- Holds the outer ends of the two blade bolts on a drone's rotor; 320,000 a year.
- Datum: the face of the motor's bell on which the blades lie, at the shaft axis; z away from the motor.
- Blade bolts: 10 mm shoulders at x = ±36, with 16 mm heads whose undersides are at z = 22.5.
- On each bolt: a blade root 14 mm thick and 34 wide between 1 mm washers, up to z = 16. Above it, a wave washer of 30 x 22 x 0.6 mm needs a gap of 1.5 mm.
- Blades fold 90° either way and must stop just beyond.
- Bell: two M4 threads at y = ±18.
- A fixed 20 mm pipe may pass along the axis.
- A cover may sit on top, on M3 screws at x = ±22.5.
- At 2,500 rpm each blade pulls 6 kN outward, about half of it here.

A bolt held only in the bell would bend under 6 kN, so this plate catches its other end and puts it in double shear. Half the pull, 3 kN, bears on a 10 mm hole through 5 mm of plate and a 1 mm boss: 50 MPa. The same boss centres the wave washer, and the plate's underside at z = 17.5 leaves it exactly 1.5 mm.

Between the blade roots the plate drops into a cup that stands on the bell, with a 4 mm floor under the heads of the M4 screws. The cup sets the height, so the bolts don't crush the friction stack. It is 36.4 x 50.4 mm outside, and its corners stop the folded blades. A hole in the floor clears the pipe by more than 1 mm.

It is die-cast A380. Only the bolt holes are reamed, and the two cover holes tapped.

The part in FreeCAD (millimetres):

```python
"""Blade clamp. Plate over both blade roots; the corners of its cup stop the folded blades.
The bell's face, the brief's z = 0, is at z = 64 here (SEAT_Z)."""

import math
import FreeCAD as App
import Part
from FreeCAD import Vector

SEAT_Z = 64
PIVOT_R = 36
PIVOT_D = 10
ROOT_H = 14
WASHER_T = 1
WAVE_Z, WAVE_GAP, WAVE = SEAT_Z + ROOT_H + 2 * WASHER_T, 1.5, (30, 22, 0.6)  # a wave washer, 0.7 lower than when free, sets the blade's friction
WAVE_BOSS_D, WAVE_BOSS_H = WAVE[1] - 0.4, 1  # a boss under the clamp centres it
CLAMP_Z, CLAMP_T, CLAMP_SCREW, CLAMP_FLOOR, HUB_CAP_SCREW = WAVE_Z + WAVE_GAP, 5, 18, 4, 22.5
PIVOT_FIT = PIVOT_D + 0.03
STEM_D = 20


def outline(corners, z, inset=0):
    """A wire at z through (x, y, corner radius), moved inwards by the inset."""
    points = [Vector(x, y, z) for x, y, r in corners]
    arcs = []
    for i, (x, y, r) in enumerate(corners):
        corner = points[i]
        back = (points[i - 1] - corner).normalize()
        ahead = (points((i + 1) % len(points)) if callable(points) else points[(i + 1) % len(points)]) - corner
        ahead.normalize()
        half = back.getAngle(ahead) / 2
        inward = (back + ahead).normalize()
        centre = corner + inward * (r / math.sin(half))
        reach = r / math.tan(half)
        scale = (r - inset) / r
        start = centre + (corner + back * reach - centre) * scale
        end = centre + (corner + ahead * reach - centre) * scale
        arcs.append((start, centre - inward * (r - inset), end))
    edges = []
    for i, (start, middle, end) in enumerate(arcs):
        edges.append(Part.Arc(start, middle, end).toShape())
        edges.append(Part.LineSegment(end, arcs[(i + 1) % len(arcs)][0]).toShape())
    return Part.Wire(edges)


def rect(x0, x1, y0, y1, r=0):
    return [(x0, y0, r), (x1, y0, r), (x1, y1, r), (x0, y1, r)]


def square(w, h, r=0):
    return rect(-w / 2, w / 2, -h / 2, h / 2, r)


def polar(r, count, start=0):
    return [(r * math.cos(a), r * math.sin(a)) for a in (math.radians(start + 360 * k / count) for k in range(count))]


def prism(corners, z0, z1, draft):
    """The outline at z0, extruded to z1, narrowing by the draft."""
    inset = abs(z1 - z0) * math.tan(math.radians(draft))
    return Part.makeLoft([outline(corners, z0), outline(corners, z1, inset)], True, True)


def posts(spots, d, z0, z1, draft):
    """Round bosses or cored holes, d across at z0 and narrowing down to z1."""
    height = z0 - z1
    r = d / 2 - height * math.tan(math.radians(draft))
    return [Part.makeCone(d / 2, r, height, Vector(x, y, z0), Vector(0, 0, -1)) for x, y in spots]


def drill(spots, d, z0, z1):
    return [Part.makeCylinder(d / 2, z0 - z1, Vector(x, y, z1)) for x, y in spots]


PIVOTS = polar(PIVOT_R, 2)
HUB_CAP_SCREWS = polar(HUB_CAP_SCREW, 2)
cast = False

top, tip = CLAMP_Z + CLAMP_T, PIVOT_R + 16
plate = prism([(tip, -12, 11), (tip, 12, 11), (14, 28, 12), (-14, 28, 12), (-tip, 12, 11), (-tip, -12, 11), (-14, -28, 12), (14, -28, 12)], CLAMP_Z, top, 8)
cup = prism(square(36.4, 50.4, 6), CLAMP_Z, SEAT_Z, 1)
bosses = posts(PIVOTS, WAVE_BOSS_D, CLAMP_Z, CLAMP_Z - WAVE_BOSS_H, 8)
part = plate.fuse([cup, *bosses]).removeSplitter()

part = part.cut(prism(square(31, 45.4, 4), top + 1, SEAT_Z + CLAMP_FLOOR, 2))
part = part.cut(posts([(0, 0)], STEM_D + 3, SEAT_Z + 5, SEAT_Z - 1, 3))
part = part.cut(posts(polar(CLAMP_SCREW, 2, 90), 5, SEAT_Z + 5, SEAT_Z - 1, 3))
if not cast:
    part = part.cut(drill(PIVOTS, PIVOT_FIT, top + 1, CLAMP_Z - WAVE_BOSS_H - 1))
    part = part.cut(drill(HUB_CAP_SCREWS, 3, top + 1, CLAMP_Z - 1))

result = part.removeSplitter()
Part.show(result)
```
